- A joint in the air line of a tethered swimming robot. When the tether is damaged, the user replaces it here and leaves the robot alone.
- Datum: the coupler's axis, with the line running straight through.
- On each end: one steel hose nipple, 1.5 mm outside and 1 mm bore, held over 5 mm of its length. Silicone tube of 2 mm outside is pushed onto it.
- The nipples must stay put when a tube is pulled off with wet fingers.
- Air flows both ways at up to 0.45 bar, and the joint should not throttle it.
- It lies on the floor of a freshwater tank and is dragged about by the line, so it should not catch.
- Five needed a year.

The user needs something to hold while pulling a thin tube off its barb. A body 8 mm across and 14 mm long gives two fingers a grip on what would otherwise be a 1.5 mm pipe. Both ends are rounded by 2 mm, so it slides over the tank floor.

Each nipple sits 5 mm deep in a 1.9 mm seat. That leaves 0.2 mm all round for epoxy, and a countersunk mouth takes the surplus. Between the two seats 4 mm of material remain, with a 1.2 mm way through. It is wider than the nipples' 1 mm bore, so the joint itself doesn't throttle the air, and its edge stops the nipples at the right depth.

Strength is no concern: about 3 mm of wall surrounds each seat, thinning to 0.65 mm at the rounded mouth, and the air is at only 0.45 bar. For five a year I print it in resin. It is built with the way upright, so that liquid resin drains, and the way is flushed before the final cure.

The part in CadQuery (millimetres):

```python
"""Coupler."""

import cadquery as cq

LEAD_IN = 0.4
NIPPLE_IN = 5
SEAT_D, WAY_D = 1.9, 1.2  # a nipple's printed seat with room for epoxy, and the air ways
COUPLER_D, COUPLER_L, COUPLER_EDGE = 8, 14, 2

result = (
    cq.Workplane("XY")
    .cylinder(COUPLER_L, COUPLER_D / 2)
    .edges("%CIRCLE")
    .fillet(COUPLER_EDGE)
    .faces(">Z")
    .workplane()
    .hole(WAY_D)
    .faces(">Z")
    .workplane()
    .cskHole(SEAT_D, SEAT_D + 2 * LEAD_IN, 90, depth=NIPPLE_IN)
    .faces("<Z")
    .workplane()
    .cskHole(SEAT_D, SEAT_D + 2 * LEAD_IN, 90, depth=NIPPLE_IN)
)
```
